Each compressed air regulator we build has a black ABS cover at the front and another at the back. Please design the plate that faces them. One shape must serve both sides, so we need 100,000 a year for 50,000 units.

Take the centre of the gauge port as datum. The cover has a recess 0.8 mm deep and 45 mm wide, open at both sides, from 20.7 mm below the datum to 22.1 mm above it. A round boss of 20 mm diameter comes through on the centre and carries the gauge or a plug. Two M4 bracket screws pass through, 18 mm to either side and 12.2 mm up. Around them the floor of the recess is 1.1 mm thick and rests on bosses of the zinc body.

The plate should stand out from the black cover and give the type label a protected place below the gauge port. Besides handling, it takes the clamping of the bracket screws, as their heads and the bracket bear on its face. It works at 0 to 50 °C, with some oil about.

The plate is moulded in ABS, the cover's own material, so solvent cement can join the two. Silver paint sets it off from the black.

It is 45 mm wide, 42.6 mm high and 1.2 mm thick. That leaves 0.1 mm above and below in the recess, and the face stands 0.4 mm proud of the cover. The central hole is 20.6 mm, which clears the boss by 0.3 mm all round. The screw holes are 7.2 mm, as each takes a steel sleeve of 4.3 mm bore and 7 mm outside that carries the load to the body. Bare ABS is too weak for the clamping: at 1 N·m a screw pulls with about 1250 N, which on the 21.9 mm² between a 4.6 mm hole and the rim of a 7 mm head makes 57 MPa, while ABS yields at about 40 MPa. The zinc boss, whose hole is 5.4 mm wide at the mouth, takes the same pull at about 80 MPa and yields at over 200 MPa. The sleeve is 2.6 mm long, for 1.1 mm of cover, 1.2 mm of plate and 0.3 mm of studs. The holes leave 0.9 mm of plate at the sides and 0.8 mm below, which is enough as the sleeves take the clamping. I have asked the cover's designer for 7.2 mm holes too. The sleeves sit loosely, so the four for each unit are packed with it and go in with the bracket screws. Since the holes are symmetrical left to right, the same plate fits front and back.

The label gets a field 10 mm high, or 7.7 mm under the central hole, and 0.2 mm deep, so its edges lie below the surface and are less easily rubbed up. The upper half has five rows of small tapered studs, left out around the holes, under a band raised by 0.3 mm. At mid-height the sides are cut in to a 25 mm waist, which still leaves 2.2 mm beside the central hole.

The part in build123d (millimetres):

```python
"""Face plate."""

from build123d import *

BOLT_X, BOLT_Z, SLEEVE_D = 18, 12.2, 7  # two steel sleeves for M4
COVER_W = 45
PLATE_T = 1.2
PLATE_LOW, PLATE_BAND, PLATE_HIGH, WAIST_X, WAIST_H = -20.6, 18, 22, 12.5, 15.6
STUD_PITCH, STUD_ROWS = (1.6, 2.1), 5


def face_holes(plane):
    with BuildSketch(plane) as holes:
        Circle(10.3)
        with Locations((BOLT_X, BOLT_Z), (-BOLT_X, BOLT_Z)):
            Circle(SLEEVE_D / 2 + 0.1)
    return holes.sketch


across, up = STUD_PITCH
studs = [Vector(across * (i - 13), PLATE_BAND - 1 - up * row) for i in range(27) for row in range(STUD_ROWS)]
studs = [p for p in studs if p.length > 11.5 and (Vector(abs(p.X), p.Y) - Vector(BOLT_X, BOLT_Z)).length > 4.4]
with BuildPart() as plate:
    with BuildSketch():
        with Locations((0, PLATE_LOW)):
            Rectangle(COVER_W, PLATE_HIGH - PLATE_LOW, align=(Align.CENTER, Align.MIN))
        with Locations((WAIST_X + 10, 0), (-WAIST_X - 10, 0)):
            RectangleRounded(20, WAIST_H, 4, mode=Mode.SUBTRACT)
    extrude(amount=PLATE_T)
    with Locations((0, PLATE_BAND, PLATE_T)):
        Box(COVER_W, PLATE_HIGH - PLATE_BAND, 0.3, align=(Align.CENTER, Align.MIN, Align.MIN))
    with BuildSketch(Plane.XY.offset(PLATE_T)):
        with Locations(*studs):
            Rectangle(1, 1, rotation=45)
    extrude(amount=0.3, taper=50)
    # Field for the type label
    with BuildSketch(Plane.XY.offset(PLATE_T)):
        with Locations((0, PLATE_LOW + 1.4)):
            Rectangle(COVER_W - 2.4, 10, align=(Align.CENTER, Align.MIN))
        Circle(11.5, mode=Mode.SUBTRACT)
    extrude(amount=-0.2, mode=Mode.SUBTRACT)
    extrude(face_holes(Plane.XY), 2 * PLATE_T, mode=Mode.SUBTRACT)

result = plate.part
```
